Please design the arm that holds the right front castor of a delivery robot. It also offers a steel face for the magnet of the side cover.

Datum: robot's centre on the floor, x right, y forward, z up.

- Chassis wall: flat outer face at x = 94, free from z = 100 to 170 and y = 154 to 270. M5 screws come through it from inside at y = 174, 210 and 246, z = 128 and 152.
- Castor: M10 stem, 20 mm long, upright at x = 194, y = 240. Its head seats at z = 100, and the wheel trails by 20 mm.
- Magnet: 20 mm disc at y = 170, z = 126, facing a steel surface at x = 205.
- Bumper: pushed right in, the inside of its corner is a 127 mm radius about x = 125, y = 175. Two switches, 10 mm thick, reach back to y = 247 at x = 130, z = 114 and 136. Two pin heads, 13 mm wide, come back to y = 248 at x = 112, z = 90 and 160.

The castor carries 450 N when the robot brakes hard; double that for sills. Dry indoor use, wet mopping. 60 a year.

With the castor trailing outward, 900 N acts 107 mm from the bend at the wall. There the plate is 108 mm wide: 900 x 107 / (108 x 5²/6) = 214 MPa. The leg is worse off at its lower screws, where three 5 mm holes leave 93 mm and the lever to the middle of the plate is 117.5 mm: 900 x 117.5 / (93 x 5²/6) = 273 MPa. That still suits 5 mm S355, which yields at 355 MPa, laser cut, bent and zinc plated.

A leg rises 64 mm up the wall and is tapped for the six M5 screws, so nobody needs a spanner on the outside. The lower three see about 900 N each.

Castor and magnet want different shapes side by side. From y = 156 to 184 the plate turns up into a tab whose outer face is at x = 205. Beyond it a flat ear runs out to x = 218. A 12 mm slot parts the two and runs 11 mm inward past the start of the tab's bend, so the bend doesn't tear the ear. The ear's corners have 24 mm radii, the front one centred on the 10.5 mm stem hole.

The part in CadQuery (millimetres):

```python
"""Right front outrigger. Its ear reaches out past the tab that the side cover's magnet clings to."""

import cadquery as cq

PLATE = 5
PLATE_R = 8
WALL_X = 94
CASTOR_H = 100
REAR_CASTOR, FRONT_CASTOR = (168, -204), (194, 240)  # x and y of the stems; the rear one only sets the arm's rear edge
OUTRIGGER_W, CASTOR_EAR, CASTOR_HOLE, STRIKE_TAB, TAB_RELIEF = 96, 24, 10.5, 28, 12
OUTRIGGER_IN = -REAR_CASTOR[1] - OUTRIGGER_W / 2  # the arm's rear edge, y = 156
STRIKE_X = 205
FRONT_OUTRIGGER_SCREWS = [(y, z) for y in (174, 210, 246) for z in (128, 152)]

(x, y), tab_end, root = FRONT_CASTOR, OUTRIGGER_IN + STRIKE_TAB, STRIKE_X - 2 * PLATE - PLATE_R
r_out = PLATE_R + PLATE  # outside radius of the bends

ear = (
    cq.Workplane("XZ", origin=(0, y + CASTOR_EAR, 0))
    .moveTo(WALL_X, CASTOR_H + 64)
    .lineTo(WALL_X, CASTOR_H + r_out)
    .tangentArcPoint((r_out, -r_out))
    .lineTo(x + CASTOR_EAR, CASTOR_H)
    .lineTo(x + CASTOR_EAR, CASTOR_H + PLATE)
    .lineTo(WALL_X + r_out, CASTOR_H + PLATE)
    .tangentArcPoint((-PLATE_R, PLATE_R))
    .lineTo(WALL_X + PLATE, CASTOR_H + 64)
    .close()
    .extrude(y + CASTOR_EAR - tab_end)
)

tab = (
    cq.Workplane("XZ", origin=(0, tab_end, 0))
    .moveTo(WALL_X, CASTOR_H + 64)
    .lineTo(WALL_X, CASTOR_H + r_out)
    .tangentArcPoint((r_out, -r_out))
    .lineTo(STRIKE_X - r_out, CASTOR_H)
    .tangentArcPoint((r_out, r_out))
    .lineTo(STRIKE_X, CASTOR_H + 40)
    .lineTo(STRIKE_X - PLATE, CASTOR_H + 40)
    .lineTo(STRIKE_X - PLATE, CASTOR_H + r_out)
    .tangentArcPoint((-PLATE_R, -PLATE_R))
    .lineTo(WALL_X + r_out, CASTOR_H + PLATE)
    .tangentArcPoint((-PLATE_R, PLATE_R))
    .lineTo(WALL_X + PLATE, CASTOR_H + 64)
    .close()
    .extrude(STRIKE_TAB)
)

relief = (
    cq.Workplane("XY", origin=(root + 25, tab_end + TAB_RELIEF / 2, CASTOR_H))
    .slot2D(50 + TAB_RELIEF, TAB_RELIEF)
    .extrude(PLATE)
)
screw_holes = (
    cq.Workplane("YZ", origin=(WALL_X, 0, 0))
    .pushPoints(FRONT_OUTRIGGER_SCREWS)
    .circle(5 / 2)
    .extrude(PLATE)
)
castor_hole = cq.Workplane("XY", origin=(x, y, CASTOR_H)).circle(CASTOR_HOLE / 2).extrude(PLATE)

outrigger = ear.union(tab).cut(relief)
outrigger = outrigger.edges("|Z").edges(">X").fillet(CASTOR_EAR)

result = outrigger.cut(screw_holes).cut(castor_hole)
```
